A gimbal ring of thin tube is screwed to a pivot. This part clamps the tube's 1.5 mm wall against the pivot's face from inside the tube, and centres the ring.

From the pivot's axis:
- the pivot's face is 36 mm across, with a 17 mm recess 2 mm deep and four M4 threads on a 25 mm circle;
- the tube wall has a matching 17 mm hole and four screw holes;
- the part goes in through a 38 mm opening in the tube's opposite wall;
- a cable plug, 13 × 5 mm with a small key on one side, must pass through the middle afterwards.

Up to 130 N acts along the axis, in either direction. The ring must run true to about 0.1 mm. We need 240 a year.

A wall of 1.5 mm is too thin to carry a centring spigot of its own, so the washer brings one. Its pilot is 16.94 mm across and 3.2 mm long. It passes the wall and enters the recess by 1.7 mm, short of the floor. With 0.06 mm of play it centres ring and pivot on each other.

The disc is 36 mm across, as wide as the pivot's face, and still passes the 38 mm opening. At 3 mm thick it spreads the four M4 screws' pull over the wall. They pass through 4.5 mm holes.

The bore is 14.5 mm. The plug's diagonal is √(13² + 5²) = 13.9 mm, so it goes through.

It is a round part with one close fit, so it is turned from 6061 bar, drilled in a jig and anodised with the pilot masked.

The part in build123d (millimetres):

```python
"""Hub washer."""

from build123d import *

M4_CLEAR = 4.5
WALL = 1.5
HUB_PCD = 25
PILOT_D = 17
PILOT_PLAY = 0.06
HUB_BORE = 14.5
LEAD_IN = 0.3
SPACER_PILOT = 1.7
HUB_WASHER_D, HUB_WASHER_T, HUB_WASHER_PILOT = 36, 3, WALL + SPACER_PILOT
HUB_HOLES = [(x * HUB_PCD / 2, y * HUB_PCD / 2) for x, y in ((1, 0), (0, 1), (-1, 0), (0, -1))]


def half_section(*points):
    """The section of a turned piece, from (diameter, z)."""
    with BuildSketch(Plane.XZ) as section:
        Polygon(*[(d / 2, z) for d, z in points], align=None)
    return section.sketch


def disc_outline(d, t, pilot):
    """A disc under z = 0 with a pilot above it, as (diameter, z) from the pilot's end to the disc's back."""
    spigot = PILOT_D - PILOT_PLAY
    return [(spigot - 2 * LEAD_IN, pilot), (spigot, pilot - LEAD_IN), (spigot, 0), (d - 2 * LEAD_IN, 0), (d, -LEAD_IN), (d, LEAD_IN - t), (d - 2 * LEAD_IN, -t)]


with BuildPart() as washer:
    revolve(half_section((HUB_BORE, LEAD_IN - HUB_WASHER_T), (HUB_BORE + 2 * LEAD_IN, -HUB_WASHER_T), *disc_outline(HUB_WASHER_D, HUB_WASHER_T, HUB_WASHER_PILOT)[::-1], (HUB_BORE, HUB_WASHER_PILOT)))
    with Locations(*HUB_HOLES):
        Hole(M4_CLEAR / 2)

result = washer.part
```
